The upper profile of a cross beam ends in the open, beside the user's hands. Please close that end.

The profile is 40 × 20 mm in section with 1 mm corner radii. T-slots open in all four sides and run out at the end face; loose nuts sit in some of them. Two M5 threads, 15 mm deep, lie on the section's long midline, 10 mm to either side of its centre. The cap carries no load. A carriage passes in front of the profile and leads run over its top, so nothing may stand outside the section, and we want no more than 6 mm of extra length or any raised screw heads. Bright finish, to match the profile. 300 a year.

At 300 a year a moulded cap would take years to repay its tool, so this is a small milled plate in 6061-T6, left bright like the profile.

Its outline repeats the section, 40 × 20 mm with 1 mm corners. It covers every slot's end, so a loose nut can't slide out, and nothing projects toward the carriage or the leads.

Two M5 countersunk screws go into the threads at ±10 mm. Their countersinks are 11.2 mm across and 2.85 mm deep. A plate of 4 mm leaves 1.15 mm beneath them, enough for a cap without load, and stays within the 6 mm allowed. The heads end flush with the outer face.

CAD program (FreeCAD, mm):

```python
"""Guide cap. The origin is the middle of the lower long edge, 10 mm below the section's centre; z = 0 bears on the profile's end, and z points outward."""

import FreeCAD as App
import Part
from FreeCAD import Vector

CLEAR = {3: 3.4, 4: 4.5, 5: 5.5}
COUNTERSINK = {3: 6.72, 4: 8.96, 5: 11.2}
PROFILE_W, PROFILE_H, PROFILE_R = 40, 20, 1
SLOT_X = 10
CAP_T = 4
PORTS = [(-SLOT_X, PROFILE_H / 2), (SLOT_X, PROFILE_H / 2)]


def bore(shape, top, d, depth):
    return shape.cut(Part.makeCylinder(d / 2, depth, top - Vector(0, 0, depth)))


def sink(shape, top, d, hole):
    depth = (d - hole) / 2
    return shape.cut(Part.makeCone(hole / 2, d / 2, depth, top - Vector(0, 0, depth)))


def countersunk(shape, top, d, depth):
    shape = bore(shape, top, CLEAR[d], depth)
    return sink(shape, top, COUNTERSINK[d], CLEAR[d])


cap = Part.makeBox(PROFILE_W, PROFILE_H, CAP_T, Vector(-PROFILE_W / 2, 0, 0))
corners = [e for e in cap.Edges if abs(e.CenterOfMass.z - CAP_T / 2) < 1e-6]
cap = cap.makeFillet(PROFILE_R, corners)
for x, y in PORTS:
    cap = countersunk(cap, Vector(x, y, CAP_T), 5, CAP_T)

result = cap
Part.show(result)
```
